- Swings a disk tray's lever open once its latch lets go.
- Datum: the hinge axis, lever shut, in mm.
- Pin on the axis: 3 mm.
- Lever: a pocket 9.3 long along the pin, with cradle ribs bored 4.46 about the axis. The back of its face lies 4.5 in front of the axis and is solid up to 6.7 to the right; the spring pushes there.
- Housing: a fixed wall edge 5.2 to the right and 1.3 behind takes the other leg.
- Motion: the lever opens by 60°, and the spring must still press at the end.
- The spring may add at most 0.5 N to the closing force at a thumb 52 from the axis.
- 500 cycles in dry air; 100,000 a year.

Torque can be small, since it only has to swing a light lever; what matters is a flat rate over 60°. That calls for many turns of thin wire: 0.5 mm hard 301 stainless, about 8.5 turns on a 3.8 mm mean diameter, wound on a wire former.

- **Rate:** 185,000 × 0.5⁴ / (10.8 × 3.8 × 8.5) = 33 N mm per turn.
- **Preload:** 25° with the lever open gives 2.3 N mm; shut, at 85°, it is about 8 N mm. At the thumb that is 8 / 52 = 0.15 N.
- **Stress:** 32 × 8 / (π × 0.5³) = 650 MPa, moderate for hard spring wire.
- **Fit:** 3.3 mm inside clears the pin, 4.3 mm outside lies in the cradle, and the coil is 9 mm long at 1 mm pitch.
- **Legs:** straight. One ends 5.5 mm to the right on the lever's solid face; the other crosses the housing's wall edge. The program draws them 12.5° apart, as they stand with the lever shut and the spring wound by 85°. It must be coiled with about 8.2 turns and its legs 97.5° apart when free; coiled as drawn, it would not press at all.

CAD program (FreeCAD, mm):

```python
"""Lever spring, drawn wound by 85° as it stands with the lever shut; free, its legs are 97.5° apart."""

import FreeCAD as App
import Part
from FreeCAD import Vector

WIRE = 0.5
COIL_R = 1.9
COIL_PITCH = 1
COIL_TURNS = 8
REAR_ANGLE, REAR_LEG, FRONT_ANGLE, FRONT_LEG = -9.5, 7.2, -22, 6.7  # legs on the housing's wall edge and the lever's face
WRAP = 360 * COIL_TURNS + 180 + FRONT_ANGLE - REAR_ANGLE


def turned(x, y, z, angle):
    """Point turned about the coil's axis."""
    return App.Rotation(Vector(0, 0, 1), angle).multVec(Vector(x, y, z))


def spring_legs():
    """Tip and root of the leg on the housing, then root and tip of the leg on the lever."""
    half = COIL_PITCH * WRAP / 720
    rear = [turned(x, COIL_R, -half, REAR_ANGLE) for x in (REAR_LEG, 0)]
    return rear + [turned(x, -COIL_R, half, FRONT_ANGLE) for x in (0, FRONT_LEG)]


start, rear, front, end = spring_legs()
coil = Part.makeHelix(COIL_PITCH, front.z - rear.z, COIL_R)
coil.Placement = App.Placement(
    Vector(0, 0, rear.z), App.Rotation(Vector(0, 0, 1), 90 + REAR_ANGLE)
)
wire = Part.Wire([Part.makeLine(start, rear), *coil.Edges, Part.makeLine(front, end)])

profile = Part.Wire([Part.makeCircle(WIRE / 2, start, rear - start)])
result = wire.makePipeShell([profile], True, True, 0)
Part.show(result)
```
